Four posts of a buoy's tower need tying together at the top, under a cap that people haul on. Origin: axis and posts' top face.

- Posts: 12 mm heads with M4 threads at (±81, ±81).
- Cap: one M5 screw per side, 104.4 mm out and 14 mm up, square to a wall leaning inward 8°. The cap's inside is 212 mm square at its foot, its corners cut off 137 mm from the axis. Hauling: 170 N.
- On top: a siren at 315°, radius 82, screws 44 mm apart; stuck on, two antennas, 28 x 28 and 22 x 60 mm, at 45° and 225°, and a 14 x 32 mm switch at (94, 42); an air duct at 135°, screwed at (-30, 82) and (-82, 30), its mouths passing down outside 95 mm, from 13 to 62 mm along both sides.
- Below: a distributor at 45°, radius 72, screws 100 mm apart.
- Cables pass through the middle.
- Outdoors, 100 a year.

So many fixings at odd angles would take several set-ups to machine. Printing ASA flat, lugs upward, makes them in one go, without a mould, and ASA stands weather.

The plate is 210 mm square and 5 mm thick, with its corners chamfered by 19 mm to clear the cap. A 110 mm opening passes the cables.

On each side a lug, 22 mm wide, rises to 23 mm. It is 9 mm thick at its top and 17 mm where it meets the plate. Its face leans 8° like the cap's wall, and it takes a heat-set M5 insert. Hauling puts 43 N on each lug, midway between posts 162 mm apart. The plate there sees about 9 MPa, along its printed layers.

Notches in two sides let the duct's mouths through. Small bosses, 5 mm high, double the plate's thickness for the tapping screws of siren and distributor. The antennas and the switch need only flat surface.

The part in CadQuery (millimetres):

```python
"""Top frame. Ties the posts together; carries the cap, antennas, siren, air shield and the panels' distributor."""

import math
import cadquery as cq

CORNERS = (45, 135, 225, 315)
PILOT_D = 2.3  # for 2.9 mm tapping screws
JOINT_AT = 72
DISTRIBUTOR_EARS = 50
PANEL_JOINT = CORNERS[0]
EARS = 22
LEAN = 8
HEAD_AT = 81
FRAME_Z, FRAME_T, FRAME_HALF, FRAME_CORNER, FRAME_HOLE = 254, 5, 105, 19, 110
LUG_W, LUG_T, LUG_TOP = 22, 9, 277
CAP_Z = 255.5
CAP_HALF = 109.2
CAP_WALL = 3
KNOB_UP = 13
GEAR_AT = 82  # antennas and siren on the top frame
AIR_ANGLE, SIREN_ANGLE = CORNERS[1], CORNERS[3]
BOSS_D = 7
BOSS_H = 5
SHIELD_WALL = 2
SHIELD_PLAY = 0.3
SNOUT_AT, SNOUT_FROM, SNOUT_TO = 95, 13, 62  # the air shield's two mouths, which pass down through the plate's notches
SHIELD_SPOTS = [(82, 30), (30, 82)]
CLEAR = {2.9: 3.2, 4: 4.5, 5: 5.5, 6: 6.6}
INSERTS = {4: (5.6, 8), 5: (6.4, 8), 6: (8, 10)}  # heat-set: hole, length


def tan(degrees):
    return math.tan(math.radians(degrees))


EAR_SPOTS = [(0, -EARS), (0, EARS)]
DISTRIBUTOR_SPOTS = [(0, -DISTRIBUTOR_EARS), (0, DISTRIBUTOR_EARS)]


def on_frame(angle, z=0, r=GEAR_AT):
    return cq.Workplane("XY", origin=(0, 0, z)).transformed(rotate=(0, 0, angle)).center(r, 0)


def snouts(grow=0):
    """The plan of the air shield's two mouths, in the corner +x +y."""
    middle = (SNOUT_FROM + SNOUT_TO) / 2
    depth = CAP_HALF - SNOUT_AT + 2 * SHIELD_WALL
    width = SNOUT_TO - SNOUT_FROM + 2 * grow
    at = SNOUT_AT - grow + depth / 2
    return cq.Workplane("XY").moveTo(at, middle).rect(depth, width).moveTo(middle, at).rect(width, depth)


outward = cq.Vector(math.cos(math.radians(LEAN)), 0, math.sin(math.radians(LEAN)))
knob = cq.Vector(CAP_HALF - KNOB_UP * tan(LEAN), 0, CAP_Z - FRAME_Z + KNOB_UP) - outward * CAP_WALL
top = LUG_TOP - FRAME_Z
face = [knob.x - (z - knob.z) * tan(LEAN) for z in (FRAME_T, top)]

lug = (
    cq.Workplane("XZ")
    .polyline([(FRAME_HALF - 2 * LUG_T, 1), (FRAME_HALF, 1), (face[0], FRAME_T), (face[1], top), (face[1] - LUG_T, top)])
    .close()
    .extrude(LUG_W / 2, both=True)
)
knob_hole = (
    cq.Workplane(cq.Plane(origin=knob, xDir=(0, 1, 0), normal=outward))
    .circle(INSERTS[5][0] / 2)
    .extrude(-(INSERTS[5][1] + 2))
)
lug = lug.cut(knob_hole)

frame = (
    cq.Workplane("XY")
    .box(2 * FRAME_HALF, 2 * FRAME_HALF, FRAME_T, centered=(True, True, False))
    .edges("|Z").chamfer(FRAME_CORNER)
    .edges("|Z").fillet(6)
    .faces(">Z").workplane(origin=(0, 0, FRAME_T))
    .hole(FRAME_HOLE)
    .rarray(2 * HEAD_AT, 2 * HEAD_AT, 2, 2)
    .hole(CLEAR[4])
)
for angle in (0, 90, 180, 270):
    frame = frame.union(lug.rotate((0, 0, 0), (0, 0, 1), angle))

for angle, r, spots in ((PANEL_JOINT, JOINT_AT, DISTRIBUTOR_SPOTS), (SIREN_ANGLE, GEAR_AT, EAR_SPOTS)):
    bosses = on_frame(angle, FRAME_T, r).pushPoints(spots).circle(BOSS_D / 2).extrude(BOSS_H)
    pilots = on_frame(angle, 0, r).pushPoints(spots).circle(PILOT_D / 2).extrude(FRAME_T + BOSS_H)
    frame = frame.union(bosses).cut(pilots)

shield_holes = cq.Workplane("XY").pushPoints(SHIELD_SPOTS).circle(CLEAR[2.9] / 2).extrude(FRAME_T)
notches = snouts(SHIELD_PLAY).extrude(FRAME_T)
for tool in (shield_holes, notches):
    frame = frame.cut(tool.rotate((0, 0, 0), (0, 0, 1), AIR_ANGLE - CORNERS[0]))

result = frame
```
